In an ironless generator, two steel discs face each other 21.7 mm apart, each with a ring of 12 alternating poles, and a still stator 9.3 mm thick stands midway between them; this part is one pole, and 24 a turbine make 72,000 a year. About 0.5 T is wanted in the gap, with at least 1 mm of air on each side of the stator. Measured from the axis, the heads of the disc's screws reach out to radius 38 mm and the rim of a plastic cage begins at about 72 mm, with a spoke of about 3 mm between neighbours; the disc turns at up to 900 rpm, the stator beside it can pass 100 °C, and the air is damp.

A gap this wide without iron in it calls for the strongest common magnet, sintered NdFeB, in a grade (N42SH) that keeps its magnetism when hot.

It is 5 mm thick. That leaves 11.7 mm between facing poles, so 1.2 mm of air on each side of the stator, and I expect about 0.54 T.

The shape is a wedge, because a rectangle would waste the outer part of the ring. It runs from radius 38.5 mm, just clear of the screw heads, to 70 mm, and widens from 17 to 32 mm, which leaves 3.5 mm or more between neighbours for the cage's spokes.

Sintered magnet chips easily, so the corners are rounded 1.5 mm and the edges of both pole faces chamfered 0.3 mm. Only the pole faces are ground, as they set the air gap. Nickel plating keeps the damp off. Each weighs 29 g, so it pulls on its glue with 14 N at 900 rpm.

The part in build123d (millimetres):

```python
"""Magnet: the origin is in the middle of the face on the disc, 54.25 mm from the rotor's axis; X points outward, Z toward the stator."""

from build123d import *

MAGNET_T = 5
MAGNET_IN, MAGNET_OUT, MAGNET_NARROW, MAGNET_WIDE, MAGNET_CORNER = 38.5, 70, 17, 32, 1.5


def pole_face(play=0.0):
    half = (MAGNET_OUT - MAGNET_IN) / 2
    with BuildSketch(mode=Mode.PRIVATE) as face:
        Polygon((-half, -MAGNET_NARROW / 2), (half, -MAGNET_WIDE / 2), (half, MAGNET_WIDE / 2), (-half, MAGNET_NARROW / 2), align=None)
        fillet(face.vertices(), MAGNET_CORNER)
        if play:
            offset(amount=play)
    return face.sketch


with BuildPart() as magnet:
    extrude(pole_face(), amount=MAGNET_T)
    chamfer(magnet.edges().filter_by(Plane.XY), 0.3)

result = magnet.part
```
